The hollow thigh of a small humanoid has an opening in its flat outer face, 24 mm fore and aft and 16 mm high, through which loose powder is emptied after it is made; it needs a lid that keeps dirt out and survives tumbles onto mats. Taking the midpoint between two M3 threads, 14 mm above and 14 mm below it, as datum, the opening's centre lies 4 mm forward, and a cable clip stands 19 mm forward. Neighbouring parts stand further out, so the lid carries no working load. The same lid should fit left and right thighs, six a year.

With no load to carry, the lid only has to cover the hole and leave nothing that snags a mat. The opening's front edge is 16 mm forward and the clip 19 mm, so the lid's edge goes between them at 18 mm: 2 mm of overlap and 1 mm of air. Making it symmetrical gives 36 mm of width and lets one part serve both legs.

It is sintered in PA12, 38 mm high and 6 mm thick. That thickness leaves 3 mm under each M3 head and sinks the head flush. Between the screws the underside is hollowed to leave a 2 mm skin. The outer edge has a 1 mm bevel and the corners a 4 mm radius.

CAD program (OpenSCAD, mm):

```openscad
// Thigh hatch.
// Covers the opening through which the hollow thigh is emptied of powder.

$fn = 96;

eps = 0.01;
clear = 3.4;        // clearance hole of an M3 screw
head_room = 6.4;    // room for its head
seam = 0.5;
hatch = [36, 38, 6];
hatch_chamfer = 1;
pad_seat = 3;
hatch_screws = [for (s = [-1, 1]) [0, s * (hatch[1] / 2 - 5)]];


module slab(size, z0, z1, radius, chamfer = 0) {
    hull()
        for (x = [-1, 1], y = [-1, 1])
            translate([x * (size[0] / 2 - radius), y * (size[1] / 2 - radius), z0]) {
                cylinder(r = radius, h = z1 - z0 - chamfer);
                if (chamfer > 0)
                    translate([0, 0, z1 - z0 - chamfer])
                        cylinder(r1 = radius, r2 = radius - chamfer, h = chamfer);
            }
}

module bosses(places, d, z0, z1) {
    for (p = places)
        translate([p[0], p[1], z0])
            cylinder(d = d, h = z1 - z0);
}

// Clearance holes through a seat, with room for the heads above it.
module screw_holes(places, seat, room) {
    bosses(places, clear, -seam, seat + seam);
    bosses(places, head_room, seat, seat + room);
}

module thigh_hatch() {
    difference() {
        slab(hatch, 0, hatch[2], 4, hatch_chamfer);
        slab([hatch[0] - 8, hatch[1] - 22], -eps, hatch[2] - 2, 3);
        screw_holes(hatch_screws, pad_seat, 4);
    }
}

thigh_hatch();
```
